- Job: heated, earthed electrode under one 200 mm wafer in a CVD chamber; up to 475 °C, fluorine plasma. 300 a year.
- Datum: centre of the wafer face; z away from the wafer, y towards the shaft.
- A ceramic disc supports the back at z = 6. Disc and arm must be centred and keyed up to z = 16. Their openings are crosses in an 18.4 mm circle: a bar slot along x, 7.12 mm between lands, and a 6.4 mm slot along y, centred at x = 0.5, ending at y = -7.2.
- An M5 screw on the axis reaches down to z = 5 and pulls 291 N cold, about 249 N hot.
- An earth eye, 10.5 mm across, presses on the end at z = 16.
- A 3 mm probe tip stands at y = 6.6, within 3 mm of the wafer. Its 1 mm sheath leaves along +y at z = 14.5.
- Four ceramic liners on a 188 mm circle at 96.5, 177.5, 276.5 and 357.5° from x: body 8.3 mm, flange 11.3 × 1.9 mm under the disc.
- Flat within 0.1 mm cold.

The plate must conduct, stay flat and hold a screw while soft. I turn it from 6061-T6, skim both sides, mill the back and anodise it, leaving the earth contact bare.

It is 210 mm across, 5 mm beyond the wafer all round, and 6 mm thick. The boss is one piece with it, so current crosses no joint between them. Its cross has a 7 mm bar and an off-centre 6 mm arm, which lets the disc on one way only.

Hot aluminium threads are weak, so the boss is tapped for a 10 mm long wire insert: 249 N / (π × 6.05 × 10 mm²) = 1.3 MPa. The drilling stops 2.5 mm from the wafer face.

The probe's well is 3.1 mm wide and ends 2 mm from the wafer. A 2 mm slot from z = 12.5 lets the sheath out and vents the well.

Liner holes are 8.5 mm with 11.5 mm seats, 2 mm deep. The back also has 23 blind holes, 2.5 mm wide and 3 mm deep.

CAD program (CadQuery, mm):

```python
"""Wafer plate."""

from math import cos, dist, hypot, radians, sin, sqrt
import cadquery as cq

PLATE_D, PLATE_T = 210, 6
EDGE = 0.5
BOSS_D, BOSS_TOP = 18, 16  # a cross that centres disc and arm
KEY_W, KEY_R = 7, 1  # the bar of the cross that keys disc and arm
NOSE_W, NOSE_X, TAIL_Y, NOSE_BLEND = 6, 0.5, -7, 2.2  # off centre, so that the disc fits one way only
BLIND_D, BLIND_DEPTH = 2.5, 3
LIFT_D, LIFT_ANGLES = 8, (96.5, 177.5, 276.5, 357.5)
LINER_HOLE, LIFT_SEAT_D, LIFT_SEAT_Z = 8.5, 11.5, 4
RIM_CIRCLE = 188
SMALL_RINGS = [(96.5, 9, 36), (RIM_CIRCLE, 18, 16)]
M5_PITCH = 0.8
INSERT_D = 6.05
INSERT_TAP, INSERT_DRILL = 12.2, 13.5  # depths in the boss
WELL_D = 3.1
WELL_Y = 6.6
WELL_Z = 2
WELL_SLOT, WELL_SLOT_Z = 2, 12.5  # lets the sheath out and vents the well
BREAK = 0.3


def polar(circle, angle):
    return circle / 2 * cos(radians(angle)), circle / 2 * sin(radians(angle))


LIFT_HOLES = [polar(RIM_CIRCLE, angle) for angle in LIFT_ANGLES]
SMALL_HOLES = [polar(circle, angle) for circle, count, first in SMALL_RINGS for angle in range(first, 360, 360 // count)
               if all(dist(polar(circle, angle), lift) > LIFT_D for lift in LIFT_HOLES)]


def from_axis(edge):
    return hypot(edge.Center().x, edge.Center().y)


def boss():
    r, key = BOSS_D / 2, KEY_W / 2
    left, right = NOSE_X - NOSE_W / 2, NOSE_X + NOSE_W / 2
    key_x = sqrt(r**2 - key**2)
    cross = (
        cq.Workplane("XY")
        .moveTo(key_x, -key)
        .threePointArc((r, 0), (key_x, key))
        .lineTo(right, key)
        .lineTo(right, sqrt(r**2 - right**2))
        .threePointArc((0, r), (left, sqrt(r**2 - left**2)))
        .lineTo(left, key)
        .lineTo(-key_x, key)
        .threePointArc((-r, 0), (-key_x, -key))
        .lineTo(left, -key)
        .lineTo(left, TAIL_Y)
        .lineTo(right, TAIL_Y)
        .lineTo(right, -key)
        .close()
        .extrude(BOSS_TOP)
    )
    # the outer corners lie beyond a third of the diameter, the inner ones within it
    cross = cross.edges("|Z").filter(lambda e: from_axis(e) > BOSS_D / 3).fillet(KEY_R)
    cross = cross.edges("|Z").filter(lambda e: from_axis(e) < BOSS_D / 3).fillet(NOSE_BLEND)
    return cross.faces(">Z").edges().chamfer(BREAK)


plate = (
    cq.Workplane("XY")
    .circle(PLATE_D / 2)
    .extrude(PLATE_T)
    .edges("%CIRCLE")
    .chamfer(EDGE)
    .union(boss())
)

boss_top = cq.Workplane("XY", origin=(0, 0, BOSS_TOP))
plate = plate.copyWorkplane(boss_top).cboreHole(INSERT_D - M5_PITCH, INSERT_D, INSERT_TAP, INSERT_DRILL)
plate = plate.copyWorkplane(boss_top).pushPoints([(0, WELL_Y)]).hole(WELL_D, BOSS_TOP - WELL_Z)
plate = plate.cut(
    cq.Workplane("XY", origin=(0, WELL_Y, WELL_SLOT_Z))
    .box(WELL_SLOT, BOSS_D, BOSS_TOP, centered=(True, False, False))
)

plate_top = cq.Workplane("XY", origin=(0, 0, PLATE_T))
plate = (
    plate.copyWorkplane(plate_top)
    .pushPoints(LIFT_HOLES)
    .cboreHole(LINER_HOLE, LIFT_SEAT_D, PLATE_T - LIFT_SEAT_Z)
)
plate = plate.copyWorkplane(plate_top).pushPoints(SMALL_HOLES).hole(BLIND_D, BLIND_DEPTH)

result = plate
```
